One pinion drives all three fingers of a centring gripper. Use the shoulder of the gearhead's output shaft as z = 0, with z toward the fingers.

The shaft is 12 mm in diameter and 13.2 mm long from the shoulder to its end, which has an M4 thread and a 16 mm clamping washer. A 4 mm wide key, 12 mm long, stands 1.5 mm out of it. The pinion has to turn with this shaft, without play between them.

Three wheels of 48 teeth, module 1, 20° pressure angle, stand 36 mm from the shaft's axis at 0, 120 and 240°, with their teeth at z 5 to 11. They are identical and mounted alike. At assembly the gearhead is pushed in from behind with the pinion already on it, through a 28 mm bore.

Torque is 5.4 N m in a full grip and 6.3 N m at peak, mostly at standstill. The gears are greased. 500 a year.

Module 1, a 48-tooth wheel and 36 mm between axes leave 24 teeth. That number divides by three, so all three wheels meet the pinion in the same phase. The tips measure 26 mm and pass the 28 mm bore.

The teeth are 9 mm wide, from z 4.5 to 13.5, and so cover the wheels' full width at both sides. A 20 mm boss fills the space back to the shoulder. The whole length is 13.5 mm, 0.3 mm more than the shaft, so the washer presses on the pinion and clamps it to the shoulder.

The keyway, 1.8 mm deep in the bore, lies under a tooth and leaves 2.9 mm up to the root circle. A full grip puts 900 N on the key, about 75 MPa on its flank.

Small teeth under standing load need a hard surface and a tough core: 16MnCr5, turned, broached and hobbed soft, then case-hardened, with the bore ground to fit the shaft.

CAD program (CadQuery, mm):

```python
"""Pinion. Origin on the end under the washer, with z toward the shaft's shoulder: the brief's z is 13.5 minus the z used here."""

from math import acos, cos, degrees, pi, radians, sin, tan
import cadquery as cq

SMALL_LEAD_IN = 0.3
MODULE, PRESSURE_ANGLE, BACKLASH = 1, 20, 0.06
PINION_TEETH = 24
QUENCH_R = 0.5
PINION_W, PINION_BOSS_D, PINION_BORE, PINION_ROOT_R = 9, 20, 12, 0.4
PINION_L = 13.5
KEY_W = 4
KEY_WAY = 1.8


def polar(r, angle):
    return r * cos(radians(angle)), r * sin(radians(angle))


def section(points):
    """Half section (radius, height) for a revolve about z."""
    return cq.Workplane("XZ").polyline(points).close()


def tip_d(teeth):
    return MODULE * (teeth + 2)


def spur_gear(teeth, first_tooth):
    """Involute teeth; first_tooth is the angle of one tooth's middle."""
    pitch_r = MODULE * teeth / 2
    base_r, root_r, top_r = pitch_r * cos(radians(PRESSURE_ANGLE)), pitch_r - 1.25 * MODULE, tip_d(teeth) / 2

    def half_angle(r):
        involute = lambda a: tan(a) - a
        at_pitch = (pi * MODULE / 2 - BACKLASH) / (2 * pitch_r)
        return degrees(at_pitch + involute(radians(PRESSURE_ANGLE)) - involute(acos(min(base_r / r, 1))))

    radii = [root_r + (top_r - root_r) * k / 4 for k in range(5)]
    gear = cq.Workplane("XY").moveTo(*polar(root_r, first_tooth - half_angle(root_r)))
    for k in range(teeth):
        middle, following = (first_tooth + 360 / teeth * n for n in (k, k + 1))
        rising = [polar(r, middle - half_angle(r)) for r in radii]
        falling = [polar(r, middle + half_angle(r)) for r in reversed(radii)]
        gear = (
            gear.spline(rising[1:], includeCurrent=True)
            .threePointArc(polar(top_r, middle), falling[0])
            .spline(falling[1:], includeCurrent=True)
            .threePointArc(polar(root_r, (middle + following) / 2), polar(root_r, following - half_angle(root_r)))
        )
    return gear.close()


bore, c = PINION_BORE / 2, SMALL_LEAD_IN
boss = cq.Workplane("XY").circle(PINION_BOSS_D / 2).extrude(PINION_L)
pinion = (
    spur_gear(PINION_TEETH, 0)
    .extrude(PINION_W)
    .union(boss)
    .edges("%CIRCLE")
    .edges(cq.selectors.RadiusNthSelector(0))
    .edges("<Z")
    .fillet(PINION_ROOT_R)
)
bore_cut = section(
    [(0, 0), (bore + c, 0), (bore, c), (bore, PINION_L - c), (bore + c, PINION_L), (0, PINION_L)]
).revolve(360, (0, 0, 0), (0, 1, 0))
key_way = (
    cq.Workplane("XY")
    .box(bore + KEY_WAY, KEY_W, PINION_L, centered=(False, True, False))
    .edges("|Z")
    .fillet(QUENCH_R)
)

result = pinion.cut(bore_cut).cut(key_way)
```
